A stainless M16 × 2 spindle moves each jaw carriage of a bag gripper along its rails when an operator changes the bag width. This part ties the carriage to the spindle.

The spindle's axis runs 60 mm above the carriage's flat top and parallel to it. The carriage is 12 mm thick and has two 6.6 mm holes, 22 mm apart and square to the spindle, for screws from below. A rail stands 27.5 mm to one side of the axis. The carriage travels 100 mm, and at both ends this part runs against a flat stop on the spindle.

In work the jaw pushes along the spindle with up to 1 kN outward and 250 N inward. Dust gets in and nobody will oil it. 800 a year, two per gripper.

A stainless spindle tends to seize in a steel or stainless thread, above all dry and dusty. Brass runs on it without oil, so I make the whole piece of C360, which also mills and taps quickly.

It is a plain upright block, 40 mm wide, 80 high and 25 thick. The M16 thread goes through 60 mm above the foot, with 20 mm of brass above its axis. At 40 mm wide it clears the rail by 7.5 mm. Its flat faces meet the stops.

The height makes the foot the critical place. 1 kN at 60 mm is 60 N m, which the two M6 screws hold over half the thickness: 60/0.0125 = 4.8 kN, or 2.4 kN each. A thinner block would raise that in proportion. The screws reach 13 mm into the thread. In the brass beside their holes, 28 × 25²/6 = 2,900 mm³ carries the moment at about 21 MPa.

The model, in build123d:

```python
"""Width nut. The origin lies on the spindle's axis in one flat face: z runs along the spindle, y points up, and the foot on the carriage is at y = -60."""

import math
from dataclasses import dataclass
from build123d import *

MY = (0, -1, 0)
PZ = (0, 0, 1)
BOTH = (1, -1)
PITCH = {3: 0.5, 4: 0.7, 5: 0.8, 6: 1, 8: 1.25, 10: 1.5, 12: 1.75, 16: 2, 20: 2.5}  # ISO 261, coarse
LEAD_IN = 0.6  # chamfer of bores, spigots and shaft ends


@dataclass
class Holes:
    """Like holes in one face: their mouths, the face's normal, and drill, tap or ream."""
    at: list
    out: tuple
    d: float
    depth: float
    kind: str = "drill"
    through: bool = False
    sink: tuple = ()  # counterbore: diameter, depth
    cone: float = 0  # countersink, 90 degrees
    broken: float = 0  # chamfer on the counterbore's mouth


GRIP_PLATE = 12
RAIL = (30, 60, 840)
SPACER_H = 35
RAIL_TOP = -GRIP_PLATE - SPACER_H
RAIL_UNDER = RAIL_TOP - RAIL[1]
RAIL_MID = RAIL_TOP - RAIL[1] / 2
GUIDE_HEIGHT = 30
CARRIAGE_TOP = RAIL_UNDER - GUIDE_HEIGHT
WIDTH_SCREW_X, NUT_Y, NUT = 75, (-355, -330), (40, 80)
NUT_SCREWS = [(WIDTH_SCREW_X + s * 11, sum(NUT_Y) / 2) for s in BOTH]
NUT_T = NUT_Y[1] - NUT_Y[0]
NUT_HOLES = {"screw": Holes([(0, 0, NUT_T)], PZ, 16, NUT_T, "tap", True),
             "foot": Holes([(x - WIDTH_SCREW_X, CARRIAGE_TOP - RAIL_MID, NUT_T / 2) for x, _ in NUT_SCREWS], MY, 6, 16, "tap")}


def outline(points, plane=Plane.XY):
    """A sketch through corners (x, y) or (x, y, radius)."""
    with BuildSketch(plane) as sketch:
        with BuildLine():
            path = []
            for k, p in enumerate(points):
                before, here, after = (Vector(q[:2]) for q in (points[k - 1], p, points[(k + 1) % len(points)]))
                if len(p) < 3 or not p[2]:
                    path.append((here, here))
                    continue
                a, b = (before - here).normalized(), (after - here).normalized()
                half = math.acos(a.dot(b)) / 2
                reach = p[2] / math.tan(half)
                ThreePointArc(here + a * reach, here + (a + b).normalized() * (p[2] / math.sin(half) - p[2]), here + b * reach)
                path.append((here + a * reach, here + b * reach))
            for (_, start), (end, _) in zip(path, path[1:] + path[:1]):
                if (end - start).length > 1e-6:
                    Line(start, end)
        make_face()
    return sketch.sketch


def facing(at, out=PZ, x=None):
    return Plane(origin=at, x_dir=x, z_dir=out).location


def round_body(points, at=(0, 0, 0), out=PZ):
    """A profile (r, z) revolved about an axis."""
    with BuildPart() as part:
        revolve(outline(points, Plane.XZ), Axis.Z)
    return part.part.moved(facing(at, out))


def cut(*tools):
    add(list(tools), mode=Mode.SUBTRACT)


def tap_drill(d):
    return round(d - PITCH[d] + 0.01, 1)


def drill(*sets):
    """Cuts sets of holes. The drill of a blind thread runs three pitches further."""
    for h in sets:
        r = h.d / 2
        mouth = [(h.sink[0] / 2, 0.5), (h.sink[0] / 2, -h.sink[1]), (r, -h.sink[1])] if h.sink else [(h.cone / 2, 0), (r, r - h.cone / 2)] if h.cone else [(r, 0)]
        if h.broken:
            mouth[:1] = [(h.sink[0] / 2 + h.broken, 0), (h.sink[0] / 2, -h.broken)]
        floor = [(r, -h.depth)]
        if h.kind == "tap" and not h.through:
            floor += [(tap_drill(h.d) / 2, -h.depth), (tap_drill(h.d) / 2, -h.depth - 3 * PITCH[h.d])]
        tool = round_body([(0, mouth[0][1]), *mouth, *floor, (0, floor[-1][1])])
        cut(*(tool.moved(facing(p, h.out)) for p in h.at))


def bore(*seats):
    """Cuts stepped bores, each with its lead-in."""
    for seat in (s for s in seats if s.steps):
        r = seat.steps[0][0] / 2
        points, above = [(0, 0), (r + LEAD_IN, 0)], LEAD_IN
        for d, depth in seat.steps:
            points += [(d / 2, -above), (d / 2, -depth)]
            above = depth
        cut(round_body([*points, (0, -above)], seat.at, seat.out))


def rectangle(x, y, r=0):
    return [(x[0], y[0], r), (x[1], y[0], r), (x[1], y[1], r), (x[0], y[1], r)]


def plate(points, thickness, holes, seats=()):
    with BuildPart() as part:
        extrude(outline(points), thickness, dir=PZ)
        bore(*seats)
        drill(*holes.values())
    return part.part


foot = CARRIAGE_TOP - RAIL_MID

result = plate(rectangle((-NUT[0] / 2, NUT[0] / 2), (foot, foot + NUT[1])), NUT_T, NUT_HOLES)
```
